In a three-axis camera gimbal, this arm joins the roll motor to the tilt motor. Datum: the roll motor's turning face, on its axis; z forward, x toward the tilt motor.

Both motors are 28 mm across and 16 mm long, with three M2 holes on a 14 mm circle and a hollow shaft for leads, which need a 5 mm hole. The tilt axis runs along x at z = 36.5; that motor's fixed face is at x = 43 and its body points inward.

End stops belong to this part too:
- Roll: a fixed finger, 8 mm wide, stands on the +y side, 16 to 18 mm from the roll axis, and crosses z = 0 to 2. Stop at 28 degrees each way.
- Tilt: the camera's carrier turns at x = 25 to 27, with two lugs that reach 18 mm from the tilt axis. They need an 8 mm wide stop on the forward side.

Motors push with 0.08 N m at most. 150 a year.

Two motor faces at right angles and two sets of stops: one strip of 2 mm 5052-H32, laser-cut and bent twice, holds them all. Milling it from a block would waste most of the metal, and separate stops would add screws.

The strip is 24 mm wide. One leg lies on the roll motor's face, then a bend with a 2 mm inner radius turns it forward, with its inside at x = 43 for the tilt motor.

For roll, two horns 3 mm wide grow from the first leg and reach 18 mm out. They stand 28 degrees to either side of the fixed finger. At 16 mm, 0.08 N m is 5 N; over 6 mm of free horn that gives 5 x 6 / 3 = 10 MPa.

For tilt, the second leg runs on as an 8 mm tail and bends back over the motor, 2 mm off its body. This finger is 18 mm long, the motor plus the carrier's sheet, so it just spans the lugs.

The model, in OpenSCAD:

```openscad
// Roll yoke.

$fn = 96;

GIMBAL_MOTOR_H = 16;
GIMBAL_PCD = 14;
BUSH_D = 5;
YOKE_T = 2;
YOKE_W = 24;
YOKE_BEND_R = 2;
ROLL_BACK = 36.5;  // where the rotor's face lies, from where the axes cross
TILT_X = 27;
ROLL_RANGE = [-25, 25];  // the controller's; the end stops lie just past it
STOP_PAST = 3;
FINGER_W = 8;  // a yoke's end is bent over its motor, and stops the next yoke between two horns
FINGER_R = 16;
FINGER_L = GIMBAL_MOTOR_H + YOKE_T;
FINGER_ANGLE = 90;  // from the next yoke's leg, with the camera level
HORN_W = 3;
HORN_REACH = FINGER_R + YOKE_T;
CLEAR_M2 = 2.4;

reach = TILT_X + GIMBAL_MOTOR_H;  // from the first motor's axis to the inside of the second leg
rise = ROLL_BACK - YOKE_T;  // from the inside of the first leg to the second leg's origin
HORNS = [  // angle, side
    [FINGER_ANGLE - (ROLL_RANGE[0] - STOP_PAST), 1],
    [FINGER_ANGLE - (ROLL_RANGE[1] + STOP_PAST), -1],
];

// The holes for a gimbal motor's three screws and its lead.
module motor_face() {
    circle(d = BUSH_D);
    for (angle = [60, 180, 300])
        rotate(angle) translate([GIMBAL_PCD / 2, 0]) circle(d = CLEAR_M2);
}

// From a motor's axis along +x to where the bend starts; with a tail for a stop finger, or the horns that meet one.
module yoke_leg(length, tail = 0, horns = []) {
    linear_extrude(YOKE_T)
        difference() {
            union() {
                circle(d = YOKE_W);
                translate([0, -YOKE_W / 2]) square([length, YOKE_W]);
                if (tail > 0)
                    translate([-tail, -FINGER_W / 2]) square([tail + YOKE_T, FINGER_W]);
                for (horn = horns)
                    rotate(horn[0])
                        translate([0, horn[1] * (FINGER_W + HORN_W) / 2 - HORN_W / 2])
                            square([HORN_REACH, HORN_W]);
            }
            motor_face();
        }
}

// It leaves a sheet that lies on z = 0 at x = 0, bends up, and runs straight for this length.
module bent_tab(width, length) {
    rotate([90, 0, 0])
        linear_extrude(width, center = true)
            translate([0, YOKE_T + YOKE_BEND_R]) {
                intersection() {
                    difference() {
                        circle(YOKE_BEND_R + YOKE_T);
                        circle(YOKE_BEND_R);
                    }
                    translate([0, -YOKE_W]) square(YOKE_W);
                }
                if (length > 0)
                    translate([YOKE_BEND_R, 0]) square([YOKE_T, length]);
            }
}

union() {
    yoke_leg(reach - YOKE_BEND_R, horns = HORNS);
    translate([reach, 0, YOKE_T + rise])
        rotate([0, 90, 0])
            yoke_leg(rise - YOKE_BEND_R, tail = FINGER_R - YOKE_BEND_R);
    translate([reach - YOKE_BEND_R, 0, 0])
        bent_tab(YOKE_W, 0);
    translate([reach + YOKE_T, 0, YOKE_T + rise + FINGER_R - YOKE_BEND_R])
        rotate([0, -90, 0])
            bent_tab(FINGER_W, FINGER_L - YOKE_BEND_R);
}
```
